In our hygrostat a thin band shortens by hundredths of a millimetre in dry air and has to press a microswitch. Between them goes a lever, 50,000 a year, which should enlarge the movement almost three times.

Take the pivot axis as zero and heights from the lever's underside. The post is 2.5 mm in diameter and leaves 6.8 mm of height. The band hangs on a pin at (0, 5.5) and pulls almost along +X, with 1.5 N when switching and 3.6 N at most. The pin has necks 1.9 mm in diameter and 0.8 mm wide, centred at heights 0.23 and 6.27, and is hooked in by hand. The plunger, 2 mm across with a rounded end, stands at X 16, height 3.25. Its tip is at Y -4.0 just after switching, and it is pressed toward -Y. The switch's case begins 1 mm below that tip. The load keeps its direction. The air may be damp, at 0 to 60 C.

The ratio follows from the places: 16 mm to the plunger over 5.5 mm to the band gives 2.9. What the lever must add is stiffness, since any flexing eats movement. I fold a channel from 0.46 mm stainless sheet, 6.5 mm high, in a progressive die. The web faces the switch, and the cheeks slope from 8 mm above the pivot's level to 0.2 mm at the plunger's end, where bending is least.

The web's outer face lies at Y -3.5. An embossed pad, 1.6 mm across and 0.5 mm high, reaches the plunger, so contact stays at X 16 and the web keeps clear of the switch's case.

The pivot holes are round, 2.7 mm. As the load keeps its direction, the 0.2 mm of play always lies on the same side. The pin's seats are slots open toward -X, so the band's pull holds the pin in and it can still be hooked in by hand.

The model, in CadQuery:

```python
"""Switch lever."""

import math

import cadquery as cq

PIVOT_D = 2.7
PIN_D = 2.3
NECK_D = 1.9
NECK_PLAY = 0.15
SHEET, BEND_R, LEVER_H, LEVER_CORNER = 0.46, 0.5, 6.5, 0.5
FOLD = SHEET + BEND_R
TRIP_PIN = (0, 5.5)
TRIP_WEB = -3.5
TRIP_OUTLINE = [(-3, TRIP_WEB + FOLD), (18.5, TRIP_WEB + FOLD), (18.5, 0.2), (4.5, 8), (-3, 8)]
PAD_X, PAD_D, PAD_H = 16, 1.6, 0.5  # embossed pad that presses the plunger


def trip_cheek():
    """A lever's side, with the open seat of the band pin."""
    x, y = TRIP_PIN
    neck = NECK_D + NECK_PLAY
    seat = (
        cq.Workplane("XY")
        .center(x - PIN_D, y)
        .slot2D(2 * (PIN_D - NECK_PLAY / 2) + neck, neck)
        .extrude(SHEET)
    )
    return (
        cq.Workplane("XY")
        .polyline(TRIP_OUTLINE)
        .close()
        .extrude(SHEET)
        .cut(seat)
        .edges("|Z")
        .filter(lambda e: e.Center().y > 0 and math.hypot(e.Center().x - x, e.Center().y - y) > PIN_D / 2)
        .fillet(LEVER_CORNER)
        .cut(cq.Workplane("XY").circle(PIVOT_D / 2).extrude(SHEET))
    )


def channel(outline, side):
    """A web along x, with a bend to a cheek at its foot and its top."""
    (start, y), (end, _) = outline[:2]
    length = end - start
    web = y - FOLD
    plane = cq.Workplane("YZ", origin=(start, web + LEVER_H / 2, LEVER_H / 2))
    outer = plane.rect(LEVER_H, LEVER_H).extrude(length).edges("|X").fillet(FOLD)
    inner_h = LEVER_H - 2 * SHEET
    inner = plane.rect(inner_h, inner_h).extrude(length).edges("|X").fillet(BEND_R)
    bends = cq.Workplane("XY", origin=(start, web, 0)).box(length, FOLD, LEVER_H, centered=False)
    return (
        outer.cut(inner)
        .intersect(bends)
        .union(side)
        .union(side.translate((0, 0, LEVER_H - SHEET)))
    )


def pad(y):
    return cq.Workplane(
        obj=cq.Solid.makeCone(
            PAD_D / 2 + PAD_H, PAD_D / 2, PAD_H, cq.Vector(PAD_X, y, LEVER_H / 2), cq.Vector(0, -1, 0)
        )
    )


result = channel(TRIP_OUTLINE, trip_cheek()).union(pad(TRIP_WEB)).cut(pad(TRIP_WEB + SHEET))
```
